Please protect the front edge of a drone's base plate against whatever gets in between its two front ducts, such as door edges, chair legs and gravel. Count on knocks of 27 N.

Datum: the plate's underside, y aft from the rotor centre. The plate is 3 mm thick. Its nose lies at y = -72.8 in the middle, runs forward to -74.7 at x = ±8.3, and is widest at x = ±16.5, y = -70.4.

Two posts stand on the plate at (±11, -70.7). Their M3 x 10 screws come up from below through 3.2 mm holes and need at least 4.5 mm of thread in the post. The heads are 5.7 mm across and 1.65 mm high, and they must not scrape the ground. The aircraft's feet reach 6 mm below the datum. We build 500 a year.

The bumper is a shallow TPU shoe, soft enough to take a knock and tough enough to be scraped. It is moulded in a plain two-plate tool.

Its rim follows the nose with 0.1 mm of play and stands about 2 mm thick in front, as high as the plate's 3 mm edge. The floor is 4.4 mm deep and stops 1.6 mm short of the ground, so the feet land first.

The post screws also hold the bumper, so it needs no fasteners of its own. Pockets 6.2 mm wide and 2.4 mm deep sink the heads by 0.75 mm. That leaves 2 mm of floor under each head, and the 10 mm screw keeps 10 - 2 - 3 = 5 mm in the post. These screws squeeze soft material, so they should only be snugged and secured with threadlocker.

Walls have 2 degrees of draft, and the outer edges are rounded or chamfered.

The part in FreeCAD (millimetres):

```python
"""Nose bumper. In the frame's own x and y; the base plate lies on z = 0."""

from math import radians, tan

import FreeCAD as App
import Part
from FreeCAD import Vector

BASE_T = 3
FRONT_X, FRONT_Y = 11, -70.7
FRONT_POSTS = [(-FRONT_X, FRONT_Y), (FRONT_X, FRONT_Y)]
M3_CLEAR = 3.2
DRAFT = 2
NOSE_X = 15.7
NOSE_EDGE = [(0, -73.2, 0), (6, -72.8, 1.2), (7.8, -74.7, 1.2), (11.5, -74.4, 4), (16.7, -70.8, 1), (NOSE_X, -67.5, 3), (NOSE_X, -43.5, 12)]
BUMPER_FLOOR, BUMPER_BACK_Y, BUMPER_PLAY, BUMPER_EDGE = 4.4, -65.4, 0.1, 0.6
BUMPER_RIM = [(0, -75.8, 0), (5.4, -75.5, 1), (7, -77, 1.2), (12, -76.3, 5), (18.4, -72.2, 2), (17.8, -66.8, 1), (15, -66.6, 1),
              (13.5, BUMPER_BACK_Y, 2), (0, BUMPER_BACK_Y, 0)]
HEAD_POCKET_D, HEAD_POCKET_DEPTH = 6.2, 2.4


def outline(corners, z=0, grow=0):
    """A wire at height z from counterclockwise corners (x, y, radius), offset outwards by grow."""
    arcs = []
    for i, (x, y, radius) in enumerate(corners):
        before, after = corners[i - 1], corners[(i + 1) % len(corners)]
        corner = Vector(x, y, z)
        a = (corner - Vector(before[0], before[1], z)).normalize()
        b = (Vector(after[0], after[1], z) - corner).normalize()
        # Outward normals of the two sides that meet here
        na, nb = Vector(a.y, -a.x, 0), Vector(b.y, -b.x, 0)
        # Negative radius in an inside corner
        r = radius if a.cross(b).z > 0 else -radius
        centre = corner - (na + nb) * (r / (1 + na.dot(nb)))
        middle = (na + nb).normalize()
        arcs.append([centre + n * (r + grow) for n in (na, middle, nb)])
    edges = []
    for i, arc in enumerate(arcs):
        edges.append(Part.Arc(*arc).toShape())
        edges.append(Part.LineSegment(arc[2], arcs[(i + 1) % len(arcs)][0]).toShape())
    return Part.Wire(edges)


def mirrored(corners, x=1, y=1):
    return [(c[0] * x, c[1] * y, c[2]) for c in corners]


def both_sides(half):
    """The whole of an outline that is given for +x, from centre line to centre line.
    Corners on the centre line without a radius are dropped: the edge runs straight across between their neighbours."""
    half = [c for c in half if c[0] or c[2]]
    return half + mirrored([c for c in reversed(half) if c[0]], x=-1)


def ease(length, draft):
    return length * tan(radians(draft))


def extrude_drafted(corners, angle, height, grow=0):
    """Extrudes an outline from z = 0 to height, with walls that lean in by the angle, or out if it is negative."""
    return Part.makeLoft([outline(corners, 0, grow),
                          outline(corners, height, grow - ease(abs(height), angle))], True, True)


def cored_hole(d, length, position, direction):
    """A moulded hole that is d across at its position, and widens along its direction."""
    return Part.makeCone(d / 2, d / 2 + ease(length, DRAFT), length, position, direction)


def edges_at(shape, z):
    return [e for e in shape.Edges if all(abs(v.Z - z) < 0.001 for v in e.Vertexes)]


rim = both_sides(BUMPER_RIM)
bumper = extrude_drafted(rim, DRAFT, BASE_T).fuse(extrude_drafted(rim, DRAFT, -BUMPER_FLOOR)).removeSplitter()
bumper = bumper.Solids[0]
bumper = bumper.makeChamfer(BUMPER_EDGE, edges_at(bumper, -BUMPER_FLOOR))
bumper = bumper.makeFillet(BUMPER_EDGE, edges_at(bumper, BASE_T))

nose = extrude_drafted(both_sides(NOSE_EDGE), -DRAFT, BASE_T, BUMPER_PLAY)
bumper = bumper.cut(nose)

for x, y in FRONT_POSTS:
    bumper = bumper.cut(Part.makeCylinder(M3_CLEAR / 2, BUMPER_FLOOR + BASE_T, Vector(x, y, -BUMPER_FLOOR)))
    bumper = bumper.cut(cored_hole(HEAD_POCKET_D, HEAD_POCKET_DEPTH,
                                   Vector(x, y, HEAD_POCKET_DEPTH - BUMPER_FLOOR), Vector(0, 0, -1)))

result = bumper.removeSplitter()
Part.show(result)
```
